Six cables and hoses, 6 to 16 mm thick, enter a robot's base and must be gripped so that no pull reaches their plugs. A grooved metal bar, 132 mm long and 14 thick, presses them toward the cast iron floor. Each groove is 0.3 mm shallower than its line. We need the soft layer between floor and bar.

Datum is the midpoint between the two M6 screws, which come up through the floor at ±56 mm along the bar. The bar is centred on that line. The floor is flat for 16 mm on one side of it, where a 2 mm step rises, and for much more on the other. With the screws tight, 1.6 mm should remain between bar and floor. Expect traces of gear grease and up to 80 °C. Quantity: 300 a year.

The layer has to yield under the cables, push back for years and stand grease, which points to nitrile rubber. A 2 mm sheet tightened to 1.6 is squeezed by a fifth over the bar's lands. Under each line the shallow groove adds another 0.3 mm, so every line is gripped whatever its thickness.

I make it as long as the bar, 132 mm, and 24 wide. That is 5 mm more than the bar on each side, so the sheaths leave the grip over rubber and not over a bare iron edge. It also stays 4 mm short of the step. Two 6.6 mm holes at ±56 let the screws through and keep the pad in place. It is laser cut flat, with 3 mm corners and no tool to pay for.

The part in build123d (millimetres):

```python
"""Harness pad."""

import math
from build123d import *

CLEARANCE = {3: 3.4, 4: 4.5, 5: 5.5, 6: 6.6, 8: 9, 10: 11, 12: 13.5, 14: 15.5}  # ISO 273
WAYS = {"+X": (1, 0, 0), "-X": (-1, 0, 0), "+Y": (0, 1, 0), "-Y": (0, -1, 0), "+Z": (0, 0, 1), "-Z": (0, 0, -1)}
ABOVE = (Align.CENTER, Align.CENTER, Align.MIN)
CUT = Mode.SUBTRACT


def across(axis, level):
    """The sketch plane across an axis at that level; its two coordinates are the other two, in the order x, y, z."""
    return {"X": Plane.YZ.offset(level), "Y": Plane.XZ.offset(-level), "Z": Plane.XY.offset(level)}[axis]


def polar(radius, angle, centre=(0, 0)):
    return (centre[0] + radius * math.cos(math.radians(angle)), centre[1] + radius * math.sin(math.radians(angle)))


def corners(points):
    """An anticlockwise polygon (u, v, corner radius) as the circles that it runs round; hollow corners get a negative radius."""
    circles = []
    for before, (u, v, r), after in zip(points[-1:] + points, points, points[1:] + points[:1]):
        a, b = (Vector(before[:2]) - Vector(u, v)).normalized(), (Vector(after[:2]) - Vector(u, v)).normalized()
        centre = Vector(u, v) + (a + b) * (r / abs(a.cross(b).Z))
        circles.append((centre.X, centre.Y, math.copysign(r, b.cross(a).Z)))
    return circles


def oblong(u0, u1, v0, v1, r):
    return corners([(u0, v0, r), (u1, v0, r), (u1, v1, r), (u0, v1, r)])


def arcs(circles, inset=0):
    """Start, middle, end and radius of each arc of the outline that runs anticlockwise round the circles."""
    circles = [(u, v, r - inset) for u, v, r in circles]
    normals = []
    for (u0, v0, r0), (u1, v1, r1) in zip(circles, circles[1:] + circles[:1]):
        normals.append(math.degrees(math.atan2(v1 - v0, u1 - u0) - math.acos((r0 - r1) / math.hypot(u1 - u0, v1 - v0))))
    runs = []
    for (u, v, r), enter, leave in zip(circles, normals[-1:] + normals, normals):
        swept = (leave - enter) % 360 if r > 0 else -((enter - leave) % 360)
        runs.append((*(polar(r, enter + swept * share, (u, v)) for share in (0, 0.5, 1)), r))
    return runs


def outline(circles, inset=0):
    runs, edges = arcs(circles, inset), []
    for (start, middle, end, _), following in zip(runs, runs[1:] + runs[:1]):
        edges += [Edge.make_three_point_arc(start, middle, end), Edge.make_line(end, following[0])]
    return Face(Wire(edges))


def slab(axis, circles, start, end, inset=0, mode=Mode.ADD):
    """The outline, extruded along an axis."""
    extrude(across(axis, start) * outline(circles, inset), amount=end - start, dir=WAYS["+" + axis], mode=mode)


ANCHOR_SCREWS = (-56, 56)


def centred(length, width, r, centre=(0, 0)):
    return oblong(centre[0] - length / 2, centre[0] + length / 2, centre[1] - width / 2, centre[1] + width / 2, r)


GASKET = (2, 1.6)  # free and fitted thickness
HARNESS_CLAMP = (132, 26, 14)  # length, height, thickness
CLAMP_PAD, CLAMP_PAD_HOLES = centred(24, HARNESS_CLAMP[0], 3), [(CLEARANCE[6], [(0, y) for y in ANCHOR_SCREWS])]
circles = CLAMP_PAD
thickness = GASKET[0]
holes = CLAMP_PAD_HOLES
windows = ()

with BuildPart() as flat:
    slab("Z", circles, 0, thickness)
    for window in windows:
        slab("Z", window, 0, thickness, mode=CUT)
    for d, spots in holes:
        with Locations(*spots):
            Cylinder(d / 2, thickness, align=ABOVE, mode=CUT)

result = flat.part
```
